A satellite antenna stands on top of a drone and needs a cap that radio waves pass through. Heights are from the top of the antenna's board.

- Antenna: a column 36 mm high, tapering from 32 mm across at its foot to 28 mm at its tip.
- The cap comes up through a 47.5 mm round opening in the drone's roof, whose outer face is at 8.5 mm. The joint is filled with sealant against rain.
- Two bosses in the roof, 28 mm fore and aft of the axis, end at 1.3 mm. Tapping screws of 2.2 mm come up through the board into them and must clamp the cap too.
- The cap should show which way is forward to someone looking down at it from close by.
- Years of sun; 400 a year.

Sun and radio waves settle the material: ASA weathers well, and an unfilled plastic lets the signal through. The shape is a plain cup with a 1 mm wall, from a mould that parts at its ears.

The foot is 47 mm across, so about 0.25 mm is left all round for sealant. It rises as a collar to 2.6 mm above the roof. The collar is narrower than the opening, so water runs down it onto the joint, and the sealant alone keeps rain out. Above that the cap narrows from 45 to 40.5 mm, which gives draft and leaves about 5.5 mm beside the antenna's tip. The top, at 41.6 mm, clears it by 4.6 mm inside.

Two ears, 7 mm wide and 1.3 mm thick, fill the gap between board and bosses. Their 2.4 mm holes let the tapping screws pass, so one pair of screws holds cap and antenna.

A small arrow, 3.2 mm long and sunk 0.25 mm into the top, points forward.

CAD program (build123d, mm):

```python
"""Dome. The top of the antenna's board is at z = 131, and -x points forward."""

from build123d import *

TAPPING_CLEAR = 2.4
ROOF_Z = 139.5
DOME_FOOT_D = 47
DOME_D = 45
DOME_TOP_D = 40.5
DOME_TOP_Z = 172.6
DOME_COLLAR_H, DOME_ARROW_XS, DOME_ARROW_W, DOME_ARROW_DEEP = 2.6, (-17.5, -14.3), 2.8, 0.25  # the sunk arrow points forward
DOME_EAR_Z, DOME_EAR_X, DOME_EAR_T, DOME_WALL = 131, 28, 1.3, 1
DOWN = (0, 0, -1)
SIDES = (-1, 1)  # fore, aft
UNDER = (Align.CENTER, Align.CENTER, Align.MAX)
CUT = Mode.SUBTRACT


def facing(point, way):
    """A place on a face, with its z pointing out of the face."""
    return Location(Plane(point, z_dir=way))


def outline(*corners):
    """A closed outline through corners (u, v) or (u, v, radius)."""
    with BuildSketch() as sketch:
        Polygon(*[c[:2] for c in corners], align=None)
        for u, v, radius in (c for c in corners if len(c) > 2):
            fillet(sketch.vertices().sort_by_distance((u, v, 0))[0], radius)
    return sketch.sketch


def rectangle(u0, u1, v0, v1, radius=0):
    return outline(*[(u, v, radius) if radius else (u, v) for u, v in ((u0, v0), (u1, v0), (u1, v1), (u0, v1))])


def prism(shape, z0, z1, plane=Plane.XY, mode=Mode.ADD, taper=0):
    """Extrudes an outline from z0 to z1 along the normal of its plane."""
    extrude(plane.offset(z0) * shape, amount=abs(z1 - z0), dir=plane.z_dir * (1 if z1 > z0 else -1), taper=taper, mode=mode)


def drill(places, d, depth):
    with Locations(*places):
        Cylinder(d / 2, depth, align=UNDER, mode=CUT)


def turned(*profile):
    """A body of revolution about z from its (radius, z) profile."""
    with BuildPart() as part:
        revolve(Plane.XZ * outline(*profile), Axis.Z)
    return part.part


def from_below(points, z):
    return [facing((x, y, z), DOWN) for x, y in points]


def dome_body(wall):
    foot, collar = DOME_FOOT_D / 2 - wall, ROOF_Z + DOME_COLLAR_H - wall
    return turned((0, DOME_EAR_Z - wall), (foot + 0.1, DOME_EAR_Z - wall), (foot - 0.05, collar, 0.5), (DOME_D / 2 - wall, collar),
                  (DOME_TOP_D / 2 - wall, DOME_TOP_Z - wall, 2.2 - wall), (0, DOME_TOP_Z - wall))


with BuildPart() as dome:
    add(dome_body(0))
    prism(rectangle(-DOME_EAR_X - 3, DOME_EAR_X + 3, -3.5, 3.5, 3), DOME_EAR_Z, DOME_EAR_Z + DOME_EAR_T)
    add(dome_body(DOME_WALL), mode=CUT)
    tip, tail = DOME_ARROW_XS
    prism(outline((tip, 0), (tail, -DOME_ARROW_W / 2), (tail, DOME_ARROW_W / 2)), DOME_TOP_Z, DOME_TOP_Z - DOME_ARROW_DEEP, mode=CUT, taper=20)
    drill(from_below([(s * DOME_EAR_X, 0) for s in SIDES], DOME_EAR_Z), TAPPING_CLEAR, DOME_EAR_T)

result = dome.part
```
